Needed: 1,000 gears a year for the rod that twists a robot's tool. The gear sits on the rod's rear end and also centres it in a larger gear ahead. Datum: the rod's end face, positive towards the tool.

- The rod is 15 mm thick. Its splines (28 teeth, module 0.5, pressure angle 20°) reach to 22 mm, a neck follows, and a shoulder stands at 29 mm. A snap ring, 18 mm across, lies from 1.6 to 2.6 mm.
- The driving pinion has 29 teeth, module 2, pressure angle 20°, on an axis 68 mm away; its teeth lie from −2 to 14 mm.
- A 25 × 37 × 7 bearing sits from 22 to 29 mm; the gear carries its inner ring, tightly.
- Another motor's pinion, 52 mm over its tips, is pushed past at 68 mm from the rod's axis, at any angle.
- Peak torque is 12 N·m and top speed 2,740 rpm, in grease.

The pinion and the centre distance leave 39 teeth. That also settles the passing pinion: 41 mm of tip radius and its 26 make 67, which clears 68. One tooth more would touch.

The teeth are 12 mm wide. From them a 36 mm hub runs forward, steps to 28 mm as a shoulder for the bearing, and ends in a 25 mm journal ground for a light press. The rod is thereby centred right at its drive.

The splined bore reaches from 2.6 to 29 mm, where it meets the rod's shoulder, and the snap ring closes the other side. It can be pushed on by hand and taken off again for service. A 24 mm recess in the rear face gives room for the ring and its pliers.

The gear is turned from 16MnCr5, hobbed outside and broached inside. Case hardening and grinding follow, as the teeth reverse constantly.

The part in CadQuery (millimetres):

```python
"""Twist gear. Its rear face is z = 0, 2 mm behind the rod's end face; z points towards the tool."""

import math
import cadquery as cq


def polar(r, angle):
    return r * math.cos(math.radians(angle)), r * math.sin(math.radians(angle))


LEAD_IN = 0.5
NIP = 0.02
THINNED = 0.075
WHEEL_MODULE, WHEEL_TEETH, WHEEL_WIDTH = 2, 39, 12
HUB_MODULE, HUB_TEETH = 0.5, 28
ROD_SEAT = 2
ROD_SPLINES_END, HOB_ROOM = 22, 7
ROD_RING_THICKNESS = 1
ROD_GROOVE_END = 1.6 + ROD_RING_THICKNESS
HUB_START = ROD_SEAT + ROD_GROOVE_END
HUB_END = ROD_SEAT + ROD_SPLINES_END + HOB_ROOM
HUB_JOURNAL = 25 + NIP / 2

wheel_tip = WHEEL_MODULE * (WHEEL_TEETH / 2 + 1)
hub_tip = HUB_MODULE * (HUB_TEETH / 2 + 1)


def half_tooth(module, teeth, r, thinned=0):
    """Half the angle, in degrees, that a 20 degree involute tooth covers at radius r."""
    pitch = module * teeth / 2

    def involute(radius):
        a = math.acos(min(1, pitch * math.cos(math.radians(20)) / radius))
        return math.tan(a) - a

    return math.degrees((math.pi / 2 - thinned / module) / teeth + involute(pitch) - involute(r))


def tooth_gaps():
    """The gaps between the wheel's spur teeth, the first tooth on +x."""
    step = 360 / WHEEL_TEETH
    root = wheel_tip - 2.25 * WHEEL_MODULE
    low = max(root, WHEEL_MODULE * WHEEL_TEETH / 2 * math.cos(math.radians(20)))
    radii = [low + (wheel_tip - low) * f for f in (0, 0.12, 0.36, 0.66, 1)]

    def left(r):
        return polar(r, half_tooth(WHEEL_MODULE, WHEEL_TEETH, r, THINNED))

    def right(r):
        return polar(r, step - half_tooth(WHEEL_MODULE, WHEEL_TEETH, r, THINNED))

    gap = (
        cq.Workplane("XY")
        .moveTo(*left(root))
        .lineTo(*left(low))
        .spline([left(r) for r in radii])
        .lineTo(*polar(wheel_tip + WHEEL_MODULE, step / 2))
        .lineTo(*right(wheel_tip))
        .spline([right(r) for r in reversed(radii)])
        .lineTo(*right(root))
        .threePointArc(polar(root, step / 2), left(root))
        .close()
        .extrude(WHEEL_WIDTH)
    )
    gaps = cq.Workplane("XY")
    for k in range(WHEEL_TEETH):
        gaps = gaps.add(gap.rotate((0, 0, 0), (0, 0, 1), k * step))
    return gaps


def hub_flanks():
    """Three points on each flank in the splined bore, anticlockwise round it."""
    radii = [hub_tip + rise * HUB_MODULE for rise in (-1.9, -1, 0.25)]
    return [
        [polar(r, 360 * k / HUB_TEETH - sense * half_tooth(HUB_MODULE, HUB_TEETH, r)) for r in radii[::sense]]
        for k in range(HUB_TEETH)
        for sense in (1, -1)
    ]


def hub_splines():
    """The splines to cut in the bore."""
    flanks = hub_flanks()
    profile = cq.Workplane("XY", origin=(0, 0, HUB_START)).moveTo(*flanks[0][0])
    for flank, after in zip(flanks, [*flanks[1:], flanks[0]]):
        profile = profile.threePointArc(flank[1], flank[2]).lineTo(*after[0])
    return profile.close().extrude(HUB_END - HUB_START)


# Turned blank, (radius, height), with its square outside corners chamfered
c = LEAD_IN
journal = HUB_JOURNAL / 2
bore = hub_tip - 1.8 * HUB_MODULE
blank = (
    cq.Workplane("XZ")
    .polyline([
        (12, c), (12 + c, 0),
        (wheel_tip - c, 0), (wheel_tip, c),
        (wheel_tip, WHEEL_WIDTH - c), (wheel_tip - c, WHEEL_WIDTH),
        (18, WHEEL_WIDTH),
        (18, 22 - c), (18 - c, 22),
        (14, 22),
        (14, 24 - c), (14 - c, 24),
        (journal, 24),
        (journal, HUB_END - c), (journal - c, HUB_END),
        (bore + c, HUB_END), (bore, HUB_END - c),
        (bore, HUB_START + c), (bore + c, HUB_START),
        (12, HUB_START),
    ])
    .close()
    .revolve(360, (0, 0, 0), (0, 1, 0))
)

result = blank.cut(tooth_gaps()).cut(hub_splines())
```
